Socket for one 32 A pole of a car charging connector. Each connector has five, so 100,000 are needed a year.

Datum: the flat shoulder in the plastic nose on which the part seats.

- Ahead of it: a bore from 9.7 mm at the back to 9.2 at the front, ending 26.8 mm ahead at a lip with a 6.6 mm hole. The bore's mouth opens to 10.6 mm.
- Behind it: an 11.7 mm recess. A plastic stop with a 7 mm hole closes it 1 mm behind the shoulder.
- The car's pin is 6 mm across. Plugging in all contacts takes at most 80 N.
- The wire is a stranded 6 mm² core, crimped from behind.
- Water that enters the front must not pass the shoulder. An O-ring 7.5 × 1.5 is available.
- 10,000 matings, outdoors, -25 to 40 °C.

The part needs spring, conductivity and wear life in one round piece. Phosphor bronze gives the spring, silver plate the contact face, and turning suits the shape at 100,000 a year.

Two crossed slits, 0.6 mm wide and 18 mm deep, make four fingers. Near the tip a short land is bored 5.8 mm, so it pinches the 6 mm pin by 0.1 mm on the radius. Behind it the bore is 6.2 mm and only the land rubs. The sleeve is 8.5 mm outside, which leaves the fingers at least 0.35 mm a side to open.

The O-ring sits in a 7.5 mm groove. In a bore of about 9.7 mm its cord is pressed to 1.08 mm, some 28%. A 9.2 mm neck backs it. The 11.5 mm collar, 1 mm thick, fits between shoulder and stop.

The crimp barrel is 6 mm outside and 3.6 inside: π/4 × (6² − 3.6²) = 18 mm², three times the core. It is the smallest section. Phosphor bronze conducts only some 15% as well as copper, so the barrel carries like 2.7 mm² of copper, less than half the core. That will do, as the part is short: even if all its 41.5 mm were this thin, it would have 0.115 Ω mm²/m × 0.0415 m / 18 mm² = 0.27 mΩ. At 32 A that gives off 0.27 W, less than 10 cm of the core does.

The part in FreeCAD (millimetres):

```python
"""Power contact. z = 0 is the back of the collar, 1 mm behind the nose's shoulder; the pin enters from -z and the wire from +z."""

import math
import FreeCAD as App
import Part
from FreeCAD import Vector

WELL_DEPTH = 35.5
NOSE_FLOOR = 4
NOSE_TIP = -NOSE_FLOOR - WELL_DEPTH
POWER = dict(tip=NOSE_TIP + 12, pin=6, sleeve=8.5, collar=11.5, barrel=6, core=3.6, socket=21.5, relief=21.3, slit=18, ring=(7.5, 1.5))
COLLAR_T, BARREL_L, CORE_L, SLIT_W, LAND_L, PINCH, RING_ROOM = 1, 14, 9, 0.6, 3, 0.1, 0.5
RING_LEAD_L = 1.5
SLEEVE_ROOM = 0.7


def turned(*points):
    """Revolves a profile of (r, z) points."""
    corners = [Vector(r, 0, z) for r, z in points]
    profile = Part.Face(Part.makePolygon(corners + corners[:1]))
    return profile.revolve(Vector(0, 0, 0), Vector(0, 0, 1), 360)


def contact(pin, sleeve, collar, barrel, core, tip, socket, relief, slit, ring):
    """Four fingers pinch the pin with a short land; behind it the bore clears the pin. Then O-ring groove, a neck that backs the ring, collar and crimp barrel."""
    land, clear, point, neck = pin / 2 - PINCH, pin / 2 + PINCH, math.tan(math.radians(20)), -COLLAR_T - RING_LEAD_L
    groove, backing = neck - ring[1] - RING_ROOM, (sleeve + SLEEVE_ROOM) / 2
    bore = [(0, socket + land * point), (land, socket), (land, relief), (clear, relief), (clear, LAND_L + 1), (land, LAND_L), (land, 0.5), (land + 0.5, 0)]
    sleeve_contact = turned(
        *[(r, tip + depth) for r, depth in bore], (sleeve / 2, tip), (sleeve / 2, groove), (ring[0] / 2, groove), (ring[0] / 2, neck), (backing, neck), (backing, -COLLAR_T),
        (collar / 2, -COLLAR_T), (collar / 2, 0), (barrel / 2, 0), (barrel / 2, BARREL_L), (core / 2, BARREL_L), (core / 2, BARREL_L - CORE_L), (0, BARREL_L - CORE_L - core / 2 * point))
    slot = Part.makeBox(collar, SLIT_W, slit, Vector(-collar / 2, -SLIT_W / 2, tip))
    for angle in (0, 90):
        sleeve_contact = sleeve_contact.cut(slot.rotated(Vector(0, 0, 0), Vector(0, 0, 1), angle))
    return sleeve_contact


result = contact(**POWER)
Part.show(result)
```
